Please design the plate that closes the front of a robot's elbow. The casting's face is flat, 170 mm wide, and reaches 86 mm above and 92 mm below the forearm axis, with corners of 60 mm radius. Take that axis as origin, y left, z up.

A steel ring of 90 mm turns in the middle. Round it lies a rubber shaft seal, 110 mm outside, flush with the face and held only by its press fit; it must not creep out or catch spatter. Cables pass a 22 mm hole at (34, 60), with a conduit fitting over it.

M4 holes in the face: seven on 78 mm radius at 100, 140, 180, 220, 255, 290 and 325°; three on 63 mm radius at 200, 250 and 305°; two for a guard at (72, −9) and (72, 15); two for the fitting at (11.5, 73) and (52, 31). To set the forearm to zero, a 5 mm gauge must enter two slots at once from the front, on the right at z = 0: one in the ring's end, which stands 12 mm out of the face, and one in the plate. No load beyond knocks. 300 a year.

The plate's main job is the seal. A 93 mm opening leaves 1.5 mm round the turning ring, yet covers the seal's outer 8.5 mm everywhere, so the seal cannot walk out and little spatter gets in.

The rest is flat with holes, so it is laser-cut from 3 mm aluminium 5052 and powder coated. No tool is needed, and the sheet adds little weight at the elbow.

The outline is 170 by 176 mm with the casting's 60 mm corners, 1 mm short at top and bottom so that it does not overhang. Fourteen holes of 4.5 mm take the M4 screws; four of them clamp the guard or the conduit fitting through the plate. The cable hole is 26 mm, so its edge stands 2 mm back from the casting's.

A slot 5.2 mm wide and 12 mm long, from y = −68 to −56, holds one end of the gauge while the other stands in the ring's slot. At 5 mm, some 0.08 mm of powder on each side would narrow it to about 4.84 mm, and the gauge would not enter. So the slot is masked from the powder, and as the laser may be 0.1 mm out, 5.2 mm leaves the gauge 0.1 to 0.3 mm of play. A slot from y = −62 to −50 would be nearer the ring, but would bare 5 mm of the seal to spatter; this one stays 1 mm outside the seal.

The part in build123d (millimetres):

```python
"""Front plate.

The forearm axis stands at (0, 105): x is the brief's y, and y is its z plus 105.
The back lies at z = 0. Seen from the front, x runs to the right, which is the robot's own left.
"""

import math
from collections import namedtuple
from build123d import *

Holes = namedtuple("Holes", "way level spots d depth kind head", defaults=("clear", None))  # head: counterbore (d, depth)
Pocket = namedtuple("Pocket", "way level depth corners")  # corners: (u, v, radius)
Plate = namedtuple("Plate", "t corners holes windows flange angle flange_holes", defaults=((), (), None, 90, ()))  # holes: (d, spots)
Servo = namedtuple("Servo", "frame body length flange pilot pilot_h pcd screw shaft shaft_h key plugs")
Cycloid = namedtuple("Cycloid", "d pilot carrier front flange length pcd screw out_screw out_spots")
Wave = namedtuple("Wave", "d output pilot front flange pcd screw")
Buffer = namedtuple("Buffer", "d h screw seat")
WAYS = {"+X": (1, 0, 0), "-X": (-1, 0, 0), "+Y": (0, 1, 0), "-Y": (0, -1, 0), "+Z": (0, 0, 1), "-Z": (0, 0, -1)}
PITCH = {3: 0.5, 4: 0.7, 5: 0.8, 6: 1, 8: 1.25, 10: 1.5, 12: 1.75, 16: 2}
FINE_PITCH, BEND_R = 0.5, {3: 3, 4: 4, 5: 5, 6: 8}  # of fine threads; inner radius of bends by thickness


def polar(r, angles, at=(0, 0)):
    return [(at[0] + r * math.cos(math.radians(a)), at[1] + r * math.sin(math.radians(a))) for a in angles]


def ring(count, pcd, start=0, at=(0, 0)):
    return polar(pcd / 2, [start + 360 * k / count for k in range(count)], at)


def grid(us, vs):
    return [(u, v) for u in us for v in vs]


def oblong(u0, u1, v0, v1, r=0):
    return [(u0, v0, r), (u1, v0, r), (u1, v1, r), (u0, v1, r)]


def slot(u0, u1, v, wide):
    return oblong(u0, u1, v - wide / 2, v + wide / 2, wide / 2 - 0.1)


ELBOW_UP = 105
J4_AT = (0, ELBOW_UP)
CENTRE = [(0, 0)]
LEAD_IN = 0.6
ZERO_KEY = 5
ZERO_PLAY = 0.2  # of the gauge in a laser-cut slot, which may be 0.1 out
ZERO_DEEP = 3
SERVO_100 = Servo(100, 94, 138, 10, 95, 6, 115, 6, 19, 40, 6, (23, 17))
SERVO_60 = Servo(60, 60, 110, 7, 50, 3, 70, 5, 14, 30, 5, (12, 12))
RV_25 = Cycloid(133, 113, 94, 21, 19, 62, 123, 5, 10, polar(34, (-35, 0, 35, 145, 180, 215)))
WAVE_25 = Wave(110, 84, 85, 16, 22, 102, 4)  # hollow type
THIN_CORD_ROOM = 1.15
BUFFER = Buffer(32, 26, 10, 15)
SHEET = 3
J3_FACE = 83
ELBOW_PART, ELBOW_REAR, ELBOW_FRONT, ELBOW_SIDE, EAR_FACE, GROMMET_FACE = 22, 56, 146, 63, -112, 54
J3_BARREL_R = 74
J3_MOTOR_FACE = 2
J3_BARREL_FACE = 68
J4_FACE = 142
FEEDER_LUG = [(-56, -36, 0), (-56, 36, 0), (-109, 29, 9), (-109, -29, 9)]
LUG_MIDDLE, LUG_SCREW_R, LUG_SCREW_ANGLES = -90, 18, (65, 115, 245, 295)
MODULE = 1.25
HELIX = 19
PINION_TEETH = 34
WHEEL_TEETH = 50
FACE_MODULE = MODULE / math.cos(math.radians(HELIX))
SLEEVE_BEARING, SLEEVE_BEARING_X = (20, 32, 7), 62.5  # 6804, beside the rear seal
J4_MOTOR_ANGLE = 120
J4_MOTOR_AT = polar(FACE_MODULE * (PINION_TEETH + WHEEL_TEETH) / 2, [J4_MOTOR_ANGLE], J4_AT)[0]
J3_SEAT, J4_SEAT = J3_FACE - RV_25.front - RV_25.flange, J4_FACE - WAVE_25.front - WAVE_25.flange
CABLE_WAY = (34, 165)
J3_BUFFER_AT = (99, 51)
ELBOW_CLIP_AT = (34, ELBOW_UP)
CLIP_REACH = 12
ELBOW_CUTS = {
    "rear face": Pocket("-X", ELBOW_REAR - 6, 6, oblong(-82, 18.5, 78, 208, 11)),
    "barrel face": Holes("+Y", J3_BARREL_FACE + 4, CENTRE, 2 * J3_BARREL_R + 2, 4, "room"),
    "case room": Holes("+Y", J3_BARREL_FACE, CENTRE, RV_25.d + 2, J3_BARREL_FACE - J3_SEAT, "room"),
    "case seat": Holes("+Y", J3_SEAT, CENTRE, RV_25.pilot, 24, "seat"),
    "case screws": Holes("+Y", J3_SEAT, ring(16, RV_25.pcd, 11.25), 5, 13, "tap"),
    "J3 motor face": Holes("-Y", J3_MOTOR_FACE - 8, CENTRE, 134, 8, "room"),
    "J3 motor seat": Holes("-Y", J3_MOTOR_FACE, CENTRE, SERVO_100.pilot, 18, "seat"),
    "J3 motor screws": Holes("-Y", J3_MOTOR_FACE, ring(4, SERVO_100.pcd, 45), 6, 12, "tap"),
    "buffer face": Holes("+Y", ELBOW_SIDE + 13, [J3_BUFFER_AT], BUFFER.d + 4, 14, "room"),
    "buffer screw": Holes("+Y", ELBOW_SIDE - 1, [J3_BUFFER_AT], BUFFER.screw, 23, "tap"),
    "zero slot": Pocket("+Y", J3_BARREL_FACE, ZERO_DEEP, slot(J3_BARREL_R - 10, J3_BARREL_R + 4, 0, ZERO_KEY)),
    "seal seat": Holes("+X", ELBOW_FRONT, [J4_AT], WAVE_25.d, ELBOW_FRONT - J4_SEAT, "seat"),
    "J4 seat": Holes("+X", J4_SEAT, [J4_AT], WAVE_25.pilot, 12, "seat"),
    "gear room": Holes("+X", J4_SEAT - 12, [J4_AT], 76, 24, "room"),
    "J4 screws": Holes("+X", J4_SEAT, ring(12, WAVE_25.pcd, 15, J4_AT), 4, 10, "tap"),
    "cable way": Holes("+X", ELBOW_FRONT, [CABLE_WAY], 22, 104),
    "plate screws": Holes("+X", ELBOW_FRONT, polar(78, (100, 140, 180, 220, 255, 290, 325), J4_AT) + polar(63, (200, 250, 305), J4_AT), 4, 9, "tap"),
    "guard screws": Holes("+X", ELBOW_FRONT, grid((72,), (96, 120)), 4, 11, "tap"),
    "fitting screws": Holes("+X", ELBOW_FRONT, polar(26, (-90, 150), CABLE_WAY)[1:] + [(52, 136)], 4, 11, "tap"),
    "J4 motor seat": Holes("-X", ELBOW_REAR, [J4_MOTOR_AT], SERVO_60.pilot, 32, "seat"),
    "J4 O-ring room": Holes("-X", ELBOW_REAR, [J4_MOTOR_AT], SERVO_60.pilot + 3.8, THIN_CORD_ROOM, "room"),
    "J4 motor screws": Holes("-X", ELBOW_REAR, ring(4, SERVO_60.pcd, 45, J4_MOTOR_AT), 5, 8, "tap"),  # they stop short of the gear room
    "grommet face": Holes("-X", GROMMET_FACE - 10, [CABLE_WAY], 30, 10, "room"),
    "sleeve seal seat": Holes("-X", ELBOW_REAR, [J4_AT], 32, 5, "seat"),
    "sleeve bearing seat": Holes("+X", J4_SEAT - 36, [J4_AT], SLEEVE_BEARING[1] - 0.02, J4_SEAT - 36 - SLEEVE_BEARING_X, "seat"),  # N7
    "sleeve way": Holes("-X", ELBOW_REAR + 5, [J4_AT], 28, 3, "room"),
    "J4 grease ports": Holes("-X", ELBOW_REAR, grid((-27,), (92, 110)), 8, 12, "tap through"),
    "J3 grease port": Holes("-X", FEEDER_LUG[-1][0], [(ELBOW_PART - 2, 0)], 8, 56, "port", (14, 3)),
    "lug face": Pocket("-Y", J3_MOTOR_FACE - 4, 4, oblong(-120, -50, -44, 44, 11)),
    "lug screws": Holes("-Y", J3_MOTOR_FACE, polar(LUG_SCREW_R, LUG_SCREW_ANGLES, (LUG_MIDDLE, 0)), 6, 17, "tap"),
    "ear screws": Holes("-Y", EAR_FACE, grid((114, 132), (84, 116)), 6, 15, "tap"),
    "clip face": Holes("-Y", ELBOW_PART - 4, [(ELBOW_CLIP_AT[0], ELBOW_UP - 6)], 26, 2, "room"),
    "clip screw": Holes("-Y", ELBOW_PART - 2, [(ELBOW_CLIP_AT[0], ELBOW_UP - CLIP_REACH)], 4, 8, "tap"),
}
FRONT_PLATE = Plate(SHEET, oblong(-85, 85, 14, 190, 60), [(93, [J4_AT]), (26, [CABLE_WAY]), (4.5, [p for n in ("plate screws", "guard screws", "fitting screws") for p in ELBOW_CUTS[n].spots])],
                    [slot(-68, -56, ELBOW_UP, ZERO_KEY + ZERO_PLAY)])  # outside the seal; masked from the powder
WORLD = Location()


def spot(way, level, u=0, v=0):
    return Vector({"X": (level, u, v), "Y": (u, level, v), "Z": (u, v, level)}[way[1]])


def on(way, level=0, at=(0, 0), x=None):
    """The place on a face, with z out of it."""
    return Plane(spot(way, level, *at), x_dir=WAYS[x or ("+Y" if way[1] == "X" else "+X")], z_dir=WAYS[way]).location


def arcs(corners):
    """Start, middle, end and radius of each rounded corner of a polygon."""
    points, found = [Vector(c[0], c[1]) for c in corners], []
    for k, (p, corner) in enumerate(zip(points, corners)):
        r = corner[2] if len(corner) > 2 else 0
        if not r:
            found.append((p, p, p, 0))
            continue
        a, b = (points[k - 1] - p).normalized(), (points[(k + 1) % len(points)] - p).normalized()
        half = math.acos(a.dot(b)) / 2
        found.append((p + a * r / math.tan(half), p + (a + b).normalized() * (r / math.sin(half) - r), p + b * r / math.tan(half), r))
    return found


def outline(way, level, corners):
    """The sketch of a polygon with rounded corners, facing that way."""
    bends = [[spot(way, level, p.X, p.Y) for p in bend[:3]] for bend in arcs(corners)]
    edges = []
    for (a, middle, b), following in zip(bends, bends[1:] + bends[:1]):
        if (a - b).length > 1e-6:
            edges.append(Edge.make_three_point_arc(a, middle, b))
        edges.append(Edge.make_line(b, following[0]))
    face = Face(Wire(edges))
    return face if face.normal_at().dot(Vector(WAYS[way])) > 0 else -face


def spun(profile):
    """The solid of a closed (diameter, level) profile about z."""
    return Solid.revolve(outline("-Y", 0, [(d / 2, *rest) for d, *rest in profile]), 360, Axis.Z)


def filled(profile):
    return spun([(0, profile[0][1]), *profile, (0, profile[-1][1])])


def drilled(row):
    """Diameter and depth of the drill that goes before tap or reamer, and the depth of the finished size."""
    if row.kind in ("tap", "tap through", "port"):
        core = {8: 6.8, 12: 10.2}.get(row.d, row.d - PITCH[row.d])
        if row.kind == "port":
            return core, row.depth, (row.head[1] if row.head else 0) + (11 if row.d == 8 else 2 * row.d)
        return core, row.depth + 2 * PITCH[row.d] * (row.kind == "tap"), row.depth
    if row.kind == "fine":
        return row.d - FINE_PITCH, row.depth + 3 * FINE_PITCH, row.depth
    return round(row.d) - (0.15 if row.d < 13 else 0.25) if row.kind == "ream" else row.d, row.depth, row.depth


def hole_form(row):
    core, bottom, sized = drilled(row)
    if row.kind == "cone":
        return spun([(0, 0), (row.d, 0), (0, -row.depth)])
    if row.kind == "sunk":
        profile = [(row.head[0], 0), (row.d, -row.head[1])]
    elif row.head:
        profile = [(row.head[0], 0), (row.head[0], -row.head[1]), (row.d, -row.head[1])]
    else:
        profile = [(row.d + 2 * LEAD_IN, 0), (row.d, -LEAD_IN)] if row.kind == "seat" else [(row.d, 0)]
    if bottom > sized:
        return spun([(0, 0), *profile, (row.d, -sized), (core, -sized), (core, -bottom), (0, -bottom - core / 2 * math.tan(math.radians(20)))])
    return filled([*profile, (row.d, -sized)])


def machine(cuts, frame=WORLD):
    """Cuts the pockets, seats and holes of a table from the piece that is being built."""
    for row in cuts.values():
        if isinstance(row, Pocket):
            extrude(frame * outline(row.way, row.level, row.corners), -row.depth, mode=Mode.SUBTRACT)
        else:
            form = hole_form(row)
            add([frame * on(row.way, row.level, at) * form for at in row.spots], mode=Mode.SUBTRACT)


def flange_of(plate):
    """The place where the bend ends."""
    r = plate.t + BEND_R[plate.t]
    return Pos(0, 0, r) * Rot(0, -plate.angle, 0) * Pos(0, 0, -r)


plate = FRONT_PLATE
cuts = {}

t = plate.t
with BuildPart() as sheet:
    extrude(outline("+Z", 0, plate.corners), t)
    for d, spots in plate.holes:
        with Locations(*spots):
            Hole(d / 2)
    for window in plate.windows:
        extrude(outline("+Z", 0, window), t, mode=Mode.SUBTRACT)
    if plate.flange:
        y0, y1 = plate.flange[0][1], plate.flange[-1][1]
        revolve(outline("+X", 0, oblong(y0, y1, 0, t)), Axis((0, 0, t + BEND_R[t]), (0, -1, 0)), plate.angle)
        extrude(flange_of(plate) * outline("+Z", 0, plate.flange), t)
        machine({d: Holes("+Z", t, spots, d, t) for d, spots in plate.flange_holes}, flange_of(plate))
    machine(cuts)

result = sheet.part
```
